Torque must get from a keyed shaft to a track sprocket: 175 N m continuous and 300 N m at peak, in both directions. Each robot has two such hubs, which makes 240 a year.

Take the shaft's shoulder as zero, counting outward. The shaft is 35 across from there to 49.5, and its end has an M10 thread. A 10 x 8 key, 45 long with round ends, lies from 2.5 to 47.5 and stands 3 out of the shaft. A bolted cap, 48 across, must pull your part against the shoulder.

The sprocket is a 15 mm plate with a 60.4 bore and six 9 mm holes on an 86 circle. It lies from 9.5 to 24.5 and must come off outward without disturbing the hub. A fixed housing ends 4 behind the shoulder. Expect mud, water and shock.

The key sets the length. At 300 N m it pushes with 300 / 0.0175 = 17 kN. Over its 35 mm straight part and 3 mm of height that is 163 MPa, against a yield of 295 MPa for S355 in so thick a bar. The hub is therefore 50 mm long and covers the whole key.

It is turned from S355. The bore is 35.05 mm, with a 10 mm keyway broken through both ends so that it can be broached or slotted.

A flange, 105 mm across and 9.5 mm thick, sits against the shoulder side and puts the sprocket in its plane. Six M8 threads in it let the sprocket be unbolted from outside. The 60 mm spigot centres the plate and leaves 9 mm of wall over the keyway.

The hub ends 0.5 mm beyond the shaft, so the cap clamps the hub and not the shaft.

CAD program (build123d, mm):

```python
"""Sprocket hub."""

from math import atan2, cos, degrees, radians, sin, tan
from build123d import *

HULL_W = 420
TRACK_X = 307
SPROCKET_T = 15
SPROCKET_PCD = 86
HUB_Z = 80
HUB_L = 50
HUB_FLANGE = TRACK_X - HULL_W / 2 - SPROCKET_T / 2 - HUB_Z
DRIVE_KEYS = [(-56, 30, 8, 7, 56, 4), (105, 35, 10, 8, 45, 5)]  # middle, shaft, width, height, length, depth: DIN 6885


def polar(origin, length, angle):
    return origin[0] + length * cos(radians(angle)), origin[1] + length * sin(radians(angle))


def bearing_to(a, b):
    return degrees(atan2(b[1] - a[1], b[0] - a[0]))


def outline(corners):
    """A face through corners (x, y) or (x, y, radius)."""
    marks = []
    for k, corner in enumerate(corners):
        here = Vector(corner[:2])
        back, ahead = ((Vector(corners[(k + step) % len(corners)][:2]) - here).normalized() for step in (-1, 1))
        if len(corner) < 3 or not corner[2]:
            marks.append([here])
            continue
        half = radians(back.get_angle(ahead)) / 2
        run, rise = corner[2] / tan(half), corner[2] / sin(half) - corner[2]
        marks.append([here + back * run, here + (back + ahead).normalized() * rise, here + ahead * run])
    edges = []
    for this, following in zip(marks, marks[1:] + marks[:1]):
        if len(this) == 3:
            edges.append(Edge.make_three_point_arc(*this))
        if (this[-1] - following[0]).length > 1e-6:
            edges.append(Edge.make_line(this[-1], following[0]))
    face = Face(Wire(edges))
    return face if face.normal_at().Z > 0 else -face


def chamfered(profile):
    """A turned profile of (diameter, z) or (diameter, z, chamfer) as plain (radius, z) points."""
    points, out = [(p[0] / 2, p[1]) for p in profile], []
    for k, point in enumerate(points):
        ends = (points[k - 1], points[(k + 1) % len(points)])
        out += [polar(point, profile[k][2], bearing_to(point, end)) for end in ends] if len(profile[k]) > 2 else [point]
    return out


def half_section(profile):
    return Plane.XZ * outline(chamfered(profile))


SPROCKET_HUB = [(35.05, 0, 0.5), (105, 0, 1), (105, HUB_FLANGE, 0.5), (60, HUB_FLANGE), (60, HUB_L, 1), (35.05, HUB_L)]
HUB_KEYWAY = 35 / 2 + 3.3

with BuildPart() as piece:
    revolve(half_section(SPROCKET_HUB), Axis.Z)
    Box(HUB_KEYWAY, DRIVE_KEYS[1][2], HUB_L, align=(Align.MIN, Align.CENTER, Align.MIN), mode=Mode.SUBTRACT)
    with PolarLocations(SPROCKET_PCD / 2, 6, 30):
        Hole(8 / 2)

result = piece.part
```
